- Cushions a drone's fuel tank on its plywood tray, against vibration and chafing.
- Datum: the tank's middle, seen from above.
- Tank: 372 mm long, 152 mm wide. Its underside is flat for 166 mm to each end and 36 mm to each side, and curves up beyond.
- Gap between tray and tank: 2 mm.
- Tray: 50 mm to each side of the datum. A window in it reaches 55 mm ahead and behind, and 25 mm to each side.
- Two pads share the load, one ahead of the window and one behind it. They are glued to the tray, and the tank slides in and out over them.
- Full tank 8.4 kg, at 5.7 g: 470 N.
- 120 a year.

Two flat pieces of 2 mm foam fill the gap, one at each end of the tray's window.

Each is 100 mm long and centred 110 mm from the tank's middle. It runs from 60 to 160 mm, so it clears the window by 5 mm and ends before the tank's underside curves up. The width is 91 mm, within the tray's 100. The tank's flat part bears on 72 mm of that.

Pressure at worst is 470 / (2 × 100 × 72) = 0.033 MPa, low enough for soft foam to spread the load.

Laser-cutting from sheet needs no tool. The corners have 4 mm radii, so they don't lift or tear when the tank slides over them.

The part in CadQuery (millimetres):

```python
"""Tank pad, drawn about its own middle, which lies 110 mm ahead of or behind the tank's; z = 0 is the tray's top."""

import math
import cadquery as cq

TANK = (372, 152, 206)
TANK_RADIUS = 40
PAD_THICK = 2


def tank_tray_width():
    """Half the tray's width: from its edges, the strap that holds the tank down rises at 45 degrees to the tank's rounded corners."""
    return TANK[1] / 2 - TANK_RADIUS * (2 - math.sqrt(2)) - PAD_THICK


def make_pad(length, width, thick):
    return (
        cq.Workplane("XY")
        .box(length, width, thick, centered=(True, True, False))
        .edges("|Z")
        .fillet(4)
    )


TANK_PAD = (100, 2 * tank_tray_width() - 10, PAD_THICK)

result = make_pad(*TANK_PAD)
```
